Distances run outward along the bend axis from the wrist centre of a painting robot.

- Two jobs: it is the pivot on one side of the bending wrist, and it holds the bearings of a 10 mm shaft that runs through it to a gear inside.
- Wrist body: bore 44, seat at 34, recess 62.5 across and 8 deep, four M3 threads on 53 mm.
- Pivot bearing: 35 × 47 × 7, from 47.
- Shaft bearings: two, 10 × 22 × 6.
- Shaft seal: 10 × 18 × 4, keeping the gear's grease from a belt outside.
- Gear back with its shim: ends at 26. Pulley: starts at 58.5, with a 13.5 mm boss that reaches in to 58.
- Fork prong: inner face at 44, bore 70, through which the seat goes in and is screwed down. A sleeve follows, from 44.5: bore 47 for the pivot bearing, with a lip of 42 from 55 on.
- Loads: about 250 N across the pivot at rest and 1 kN at the roll joint's peak torque, 0.7 N m in the shaft, belt pull outside.
- For 200 robots a year, one each.

Only 32 mm lie between the gear's shim and the pulley's boss, so the pivot and the shaft's bearings must share the same length. I nest them: the pivot bearing sits outside, the shaft bearings inside.

The seat is turned from 6061 bar and runs from 26 to 58. One shaft bearing lies at each end, 26 mm apart, which steadies the shaft against the overhung belt. The seal sits just inside the outer bearing. The pivot journal is 35 mm across with a shoulder at 47. Between it and the outer shaft bearing 6.5 mm of metal remains, ample for 1 kN.

A 44 mm spigot centres the seat in the wrist body. Its 62 mm flange fills the recess and ends flush at 42, 2.5 mm from the sleeve. The four M3 heads are sunk 3.5 mm, so they cannot touch the sleeve either. Both journal and bearing bores are made 0.01 mm tight, and the rings are fitted with retaining compound: aluminium outgrows steel, so 40 °C above room temperature the 22 mm bores have lost that 0.01 mm.

CAD program (CadQuery, mm):

```python
"""Bearing seat. The wrist's far trunnion, with the cross shaft's bearings inside."""

import math
import cadquery as cq

PLAY = 0.04  # off a pilot's diameter
TIGHT = 0.01  # on the seats of ball bearings, k6 and N6
CLEAR = {3: 3.4, 4: 4.5, 5: 5.5, 6: 6.6, 8: 9, 10: 11, 12: 13.5, 16: 18}

WRIST_HALF = 42
SEAT_PILOT, SEAT_FLANGE, SEAT_Y = 44, 62, 34
SEAT_SCREWS = (4, 53, 45)  # count, circle diameter, start angle
SMALL_BEARING, SIDE_BEARING, SIDE_BEARING_Y = (10, 22, 6), (35, 47, 7), 47  # 6900 and 6807
INNER_BEARING = 26
CROSS_OUTER_BEARING = 52
CROSS_SEAL, CROSS_SEAL_Y = (10, 18, 4), 46  # keeps the bevel pair's grease from the belt


def chamfered(profile):
    """A profile of (r, h, chamfer) corners, with the chamfers cut."""
    out = []
    for k, (r, h, *c) in enumerate(profile):
        for q in (profile[k - 1], profile[(k + 1) % len(profile)]) if c else ():
            run = math.hypot(q[0] - r, q[1] - h)
            out.append((r + (q[0] - r) * c[0] / run, h + (q[1] - h) * c[0] / run))
        out += [] if c else [(r, h)]
    return out


r, journal, d, w = SEAT_PILOT / 2 - PLAY / 2, (SIDE_BEARING[0] + TIGHT) / 2, SMALL_BEARING[1] - TIGHT, SMALL_BEARING[2]
inner, outer = INNER_BEARING, CROSS_OUTER_BEARING
profile = [
    (d / 2, inner, 0.4), (r, inner, 0.8), (r, SEAT_Y),
    (SEAT_FLANGE / 2, SEAT_Y, 0.4), (SEAT_FLANGE / 2, WRIST_HALF, 0.4),
    (journal + 1.5, WRIST_HALF), (journal + 1.5, SIDE_BEARING_Y),
    (journal, SIDE_BEARING_Y), (journal, outer + w, 0.8),
    (d / 2, outer + w, 0.4), (d / 2, outer),
    (CROSS_SEAL[1] / 2, outer, 0.5), (CROSS_SEAL[1] / 2, CROSS_SEAL_Y),
    (8, CROSS_SEAL_Y), (8, inner + w), (d / 2, inner + w),
]
seat = cq.Workplane("XZ").polyline(chamfered(profile)).close().revolve(360, (0, 0, 0), (0, 1, 0))

# screw holes
count, circle, start = SEAT_SCREWS
seat = (
    seat.copyWorkplane(cq.Workplane("XY", origin=(0, 0, WRIST_HALF)))
    .polarArray(circle / 2, start, 360, count)
    .cboreHole(CLEAR[3], 6, 3.5)
)

result = seat
```
